- Hard inner part of a hand seamer's grip, between the steel handle and a soft skin; its bare rear end is the butt.
- Datum: the handle's pivot hole. X runs rearward, Y away from the second handle.
- Handle: steel channel 10.4 mm wide, 1.5 mm thick, outside of its back at Y 24.5, ending at X 162. Its open edge runs from Y 11.4 at X 45.5 to Y 15.9 at the end. Each wall has 3 mm holes at X 52, 59, 66 and 73, Y 16.2.
- A spring leg moves inside the channel as far as X 48.
- Skin: covers the core to X 136, with its outside at Y 28.5. It has a front lip up to Y 34 and a horn up to Y 38.5 at X 67 to 73.
- The grip ends at X 174 and takes a 5 mm tether cord.
- Squeeze of 300 N; the grip must not slide off. Outdoors.
- 60,000 a year.

Moulding straight onto the handle needs no glue or screws. Polypropylene flows into the eight holes, and the plugs hold the grip: 8 x 7.1 mm² at about 18 MPa is roughly 1 kN, still to be tested.

The sleeve is 15.4 mm wide in front, which leaves 2.5 mm beside the channel and 2 mm over its back. A slide, guided by the channel, keeps the inside hollow, so the spring leg has its room and no thick lump forms there.

Where the skin stands up, the core backs it. It rises behind the front lip, and two 2.5 mm fins reach 5 and 9 mm into the horn, so that the soft material doesn't fold over under the thumb.

The butt is bare from X 136 and up to 25 mm wide. It is cored out by a pocket from each side. The 6 mm tether hole lies beyond the steel, with 4 mm of plastic behind it. The melt enters at the butt, the thickest part. Sunlight makes plain polypropylene brittle, and the butt has no skin over it, so the core is moulded in a UV-stabilised grade.

The part in FreeCAD (millimetres):

```python
"""Grip core."""

import math
import FreeCAD as App
import Part
from FreeCAD import Vector

LENGTH = 248
PIVOT_X = 73.5
SHEET, BEND_R, CHANNEL_W = 1.5, 2.25, 10.4
BACK_FROM, BACK_TO, BACK_Y = 16, 162, 24.5  # the steel runs on into the butt
EDGE_Y = 2.5
TAPER_FROM, TAPER_TO = (45.5, 11.4), (BACK_TO, 15.9)  # the walls taper inside the grip
KEYS, KEY_X, KEY_Y, KEY_PITCH, KEY_D = 4, 52, 16.2, 7, 3  # holes in both walls, which the grip is moulded into
KEY_HOLES = [(KEY_X + k * KEY_PITCH, KEY_Y) for k in range(KEYS)]
WALL = [(BACK_FROM, BACK_Y, 0), (BACK_FROM, EDGE_Y, 0), (39.5, EDGE_Y, 4),
        (*TAPER_FROM, 8), (*TAPER_TO, 3), (BACK_TO, BACK_Y, 0)]
SEAM_X, BUTT_X, END_X = 136, 161.5, LENGTH - PIVOT_X - 0.5
GRIP_IN, BUTT_IN, GRIP_OUT, LIP_Y = 7.5, 11.5, 28.5, 34  # the grips stay apart under a full squeeze
GRIP_W, BUTT_W, CROWN_W, FACET_W = 19.4, 25, 11.6, 26
CROWN = 0.35, 0.12  # the share of the shift at the edge of the middle band
FLANK_R, SEAM_R, MOULD_DRAFT = 1.5, 0.4, 1
SLOPE = math.tan(math.radians(MOULD_DRAFT))
GRIP_SIDE = [(33.5, LIP_Y, 2, 4, -4), (39.5, LIP_Y, 5, 4, -4), (47, GRIP_OUT, 7, 2.5, -4), (BUTT_X, GRIP_OUT, 18, 0, -3.5),
             (END_X, 23.5, 2, -0.6, -3), (END_X, 14, 2, -0.6, 2), (BUTT_X, BUTT_IN, 18, 0, 3), (128, BUTT_IN, 100, 0, 3),
             (80, GRIP_IN, 150, 0, 3), (45, GRIP_IN, 2, 1.5, 3)]
GRIP_PLAN = [(32, 7.5, 0), (44.5, GRIP_W / 2, 8), (98.5, GRIP_W / 2, 30), (113.5, BUTT_W / 2, 40), (165, BUTT_W / 2, 11), (END_X + 1, 5.6, 0)]
SKIN, SLEEVE_W, SLEEVE_REAR_W = 2, 15.4, 18
SLEEVE_OUT = GRIP_OUT - SKIN
SLEEVE_SIDE = [(36.5, LIP_Y - SKIN, 0.6, 3, -4), (39.7, LIP_Y - SKIN, 1, 1.5, -4), (46.5, SLEEVE_OUT, 3, 1, -4),
               (SEAM_X + 1, SLEEVE_OUT, 0.5, 0, -4), (SEAM_X + 1, 13.2, 0.5, 0, 2.5), (46.4, 9.3, 0.5, 2, 2.5)]
SLEEVE_PLAN = [(35, 6.4, 0), (47, SLEEVE_W / 2, 8), (99, SLEEVE_W / 2, 30), (114, SLEEVE_REAR_W / 2, 40), (END_X, SLEEVE_REAR_W / 2, 0)]
FINS, FIN_T, FIN_W = [(63, 31.5), (69, 35.5)], 2.5, 11
TETHER_AT, TETHER_D = (167, 19.2), 6
POCKET = [(SEAM_X + 2.5, 15.8, 2), (END_X - 3, 15.4, 3.5), (END_X - 3, 23, 3.5), (SEAM_X + 2.5, 23.5, 2)]


def outline(corners, z=0, grow=0):
    """A closed wire through corners (x, y, radius)."""
    points, ends = [Vector(x, y, z) for x, y, _ in corners], []
    for before, point, after, (_, _, r) in zip(points[-1:] + points, points, points[1:] + points, corners):
        u, v = (before - point).normalize(), (after - point).normalize()
        half = u.getAngle(v) / 2
        inward = (u + v).normalize()
        point = point - inward * (grow / math.sin(half))
        r += grow
        leg = r / math.tan(half)
        middle = point + inward * (r / math.sin(half) - r)
        ends.append((point + u * leg, middle, point + v * leg, r))
    edges, last = [], ends[-1][2]
    for start, middle, end, r in ends:
        edges.append(Part.LineSegment(last, start).toShape())
        if r:
            edges.append(Part.Arc(start, middle, end).toShape())
        last = end
    return Part.Wire(edges)


def both_sides(half):
    return [(x, -y, r) for x, y, r in half] + half[::-1]


def mirrored(shape):
    return shape.mirror(Vector(0, 0, 0), Vector(0, 0, 1))


def channel():
    """The handle from X 16 rearward as a solid bar, with the key holes sunk through its walls."""
    bar = Part.Face(outline(WALL, -CHANNEL_W / 2)).extrude(Vector(0, 0, CHANNEL_W))
    back = [e for e in bar.Edges if e.BoundBox.YMin > BACK_Y - 0.01 and e.BoundBox.XLength > 1]
    bar = bar.makeFillet(BEND_R + SHEET, back)
    keys = Part.makeCompound([
        Part.makeCylinder(KEY_D / 2, 2 * SHEET, Vector(x, y, CHANNEL_W / 2 - SHEET))
        for x, y in KEY_HOLES
    ])
    return bar.cut(keys).cut(mirrored(keys))


def faceted(side, plan, radius=0):
    """A grip's body: a crowned band along its middle, a sloping facet to each side of it, and flanks that follow the plan."""
    def section(z, fx, fy):
        return outline([(x + fx * dx, y + fy * dy, r) for x, y, r, dx, dy in side], z)

    facet = Part.makeLoft([section(CROWN_W / 2, *CROWN), section(FACET_W / 2, 1, 1)], True, False, False, 8)
    plan_wire = outline(both_sides(plan))
    plan_wire.rotate(Vector(0, 0, 0), Vector(1, 0, 0), 90)
    flank = facet.common(Part.Face(plan_wire).extrude(Vector(0, 2 * BACK_Y, 0)))
    if radius:
        widest = max(y for _, y, _ in plan)
        rim = [e for e in flank.Edges if abs(e.CenterOfMass.z - widest) < 0.001 and e.BoundBox.XLength > 0.1]
        flank = flank.makeFillet(radius, rim[:1])  # runs on around the whole flank
    middle = Part.makeLoft(
        [section(-CROWN_W / 2, *CROWN), section(0, 0, 0), section(CROWN_W / 2, *CROWN)], True, False, False, 8)
    return middle.fuse(flank).fuse(mirrored(flank))


def butt():
    """The grip as the hand meets it, behind the seam."""
    edge_x = SEAM_X + FACET_W * SLOPE
    corners = [(SEAM_X, 0), (edge_x, -FACET_W), (LENGTH, -FACET_W), (LENGTH, FACET_W), (edge_x, FACET_W), (SEAM_X, 0)]
    behind = Part.Face(Part.makePolygon([Vector(x, 0, z) for x, z in corners])).extrude(Vector(0, 2 * BACK_Y, 0))
    part = faceted(GRIP_SIDE, GRIP_PLAN, FLANK_R).common(behind)
    seam = [e for e in part.Edges if abs(e.CenterOfMass.x - SEAM_X) < 0.3 and abs(e.CenterOfMass.z) > 0.1]
    return part.makeFillet(SEAM_R, seam)


def fin(x, y):
    """A fin with a round top at y, rooted in the sleeve and thinning to both sides."""
    sections = []
    top, foot = y - FIN_T / 2, SLEEVE_OUT - FIN_T
    for z in (-FIN_W / 2, 0, FIN_W / 2):
        r = FIN_T / 2 - abs(z) * SLOPE
        right, left = Vector(x + r, top, z), Vector(x - r, top, z)
        arc = Part.Arc(right, Vector(x, top + r, z), left).toShape()
        rest = Part.makePolygon([left, Vector(x - r, foot, z), Vector(x + r, foot, z), right])
        sections.append(Part.Wire([arc] + rest.Edges))
    return Part.makeLoft(sections, True, True)


def sleeve():
    """The part of the core that lies under the skin."""
    part = faceted(SLEEVE_SIDE, SLEEVE_PLAN)
    for x, y in FINS:
        part = part.fuse(fin(x, y))
    return part


def core_body():
    depth = BUTT_W / 4
    pocket = Part.makeLoft(
        [outline(POCKET, SLEEVE_W / 2), outline(POCKET, SLEEVE_W / 2 + depth, depth * SLOPE)], True, True)
    tether = Part.makeCone(
        TETHER_D / 2, TETHER_D / 2 + BUTT_W / 2 * SLOPE, BUTT_W / 2, Vector(*TETHER_AT, 0))
    body = sleeve().fuse(butt())
    for tool in (pocket, tether):
        body = body.cut(tool).cut(mirrored(tool))
    return body


result = core_body().cut(channel()).removeSplitter()
Part.show(result)
```
